This plate carries one rocker pivot of a rover at the side of its welded aluminium frame. Coordinates are from the pivot axis, fore-aft and up.

1. It closes the ends of four 20 mm square bars with 1.5 mm walls, centred at (±91, ±56) mm. A box wall stands 8 mm outside those ends, and the box's floor lies against the lower bars.
2. A bearing boss sits on its outside, with a pilot of 61.95 mm diameter and 2 mm length, an 80 mm flange and six M4 screws on a 35 mm radius.
3. It keeps the boss's bearing, 55 mm outside, from moving inward. Shaft parts up to 39.5 mm across must pass through.
4. M5 screws with 8.5 mm heads at (±30, ±56), deeper in the frame, must be fitted and tightened past it.
5. The boss brings 0.9 kN across the axis. Both sides' pivots must be in line.
6. Two a year.

Welding will pull the frame, so the accurate faces have to come last. I laser-cut the plate from 6 mm 6061-T6 with an undersized bore, weld it on, and then face, bore and tap it in line with the opposite one.

The 6 mm fits the 8 mm room and leaves 2 mm to the wall. A spot face of 81 mm takes off 1 mm, so the M4 threads have 5 mm. The recess is 62 mm wide and 2.1 mm deep for the 2 mm pilot. The 50 mm bore passes the shaft parts, yet catches the bearing's outer ring by 2.5 mm all round.

At 132 mm high, the plate is flush with the bars' outer faces, above and below. Their walls are only 1.5 mm thick, so a plate that stopped 4 mm short would leave a slit of 2.5 mm open at each bar, and the weld would have no ledge there. A 1.5 mm chamfer, milled round the rim toward the bars, takes a weld as deep as their walls. It is dressed flush, as the box's floor lies against it. A 3.3 mm vent hole over the middle of each bar lets the air out, which would otherwise blow through the last weld. Four notches, 16 mm wide, let the M5 heads and a driver through. Two windows of 46 x 80 mm save about 0.12 kg.

CAD program (CadQuery, mm):

```python
"""Pivot plate. Welded over the ends of four outriggers, and then faced, bored and tapped in line with its fellow for the pivot boss"""

import cadquery as cq

EDGE = 0.5  # lead-in chamfers
BAR = 20
RAIL_Z = 56
BEAM_X = 91  # cross beams before and behind the pivot
FRONT_X = -BEAM_X - BAR / 2
PIVOT_PLATE_T, PIVOT_PLATE_Z = 6, 66  # flush with the bars, above and below
WELD_CHAMFER = 1.5  # as deep as the bars' walls
VENT = 3.3  # of a welded bar
PIVOT_WINDOW = (70, 46, 80)  # centre, length, height
PIVOT_BORE, SPOT_FACE_D, SPOT_FACE, DRIVER_NOTCH = 50, 81, 1, 16
CHEEK_SCREW_X = 30  # the M5 screws deeper in the frame
BOSS_D = 62
BOSS_RECESS = 2.1
BOSS_SCREWS = 6
BOSS_SCREW_R = 35

# The rim toward the bars, without the notches and windows
plate = (
    cq.Workplane("XY")
    .box(-2 * FRONT_X, 2 * PIVOT_PLATE_Z, PIVOT_PLATE_T, centered=(True, True, False))
    .edges("|Z")
    .fillet(2)
    .faces("<Z")
    .edges()
    .chamfer(WELD_CHAMFER)
)

windows = (
    cq.Workplane("XY")
    .pushPoints([(-PIVOT_WINDOW[0], 0), (PIVOT_WINDOW[0], 0)])
    .rect(*PIVOT_WINDOW[1:])
    .extrude(PIVOT_PLATE_T)
    .edges("|Z")
    .fillet(10)
)

# The notches let a driver through to the M5 screws deeper in the frame.
notches = (
    cq.Workplane("XY")
    .rarray(2 * CHEEK_SCREW_X, 2 * PIVOT_PLATE_Z, 2, 2)
    .slot2D(2 * (PIVOT_PLATE_Z - RAIL_Z) + DRIVER_NOTCH, DRIVER_NOTCH, 90)
    .extrude(PIVOT_PLATE_T)
)

plate = plate.cut(windows).cut(notches)

plate = (
    plate.faces(">Z")
    .workplane(origin=(0, 0, 0))
    .hole(SPOT_FACE_D, SPOT_FACE)
    .faces(">Z")
    .workplane(origin=(0, 0, 0))
    .cboreHole(PIVOT_BORE, BOSS_D, SPOT_FACE + BOSS_RECESS)
)
plate = (
    plate.edges("%CIRCLE")
    .filter(
        lambda e: abs(2 * e.radius() - BOSS_D) < 1e-3
        and abs(e.Center().z - (PIVOT_PLATE_T - SPOT_FACE)) < 1e-3
    )
    .chamfer(EDGE)
)
plate = (
    plate.faces(">Z")
    .workplane(origin=(0, 0, 0))
    .polarArray(BOSS_SCREW_R, 0, 360, BOSS_SCREWS)
    .hole(4)
    .faces(">Z")
    .workplane(origin=(0, 0, 0))
    .rarray(2 * BEAM_X, 2 * RAIL_Z, 2, 2)
    .hole(VENT)
)

result = plate
```
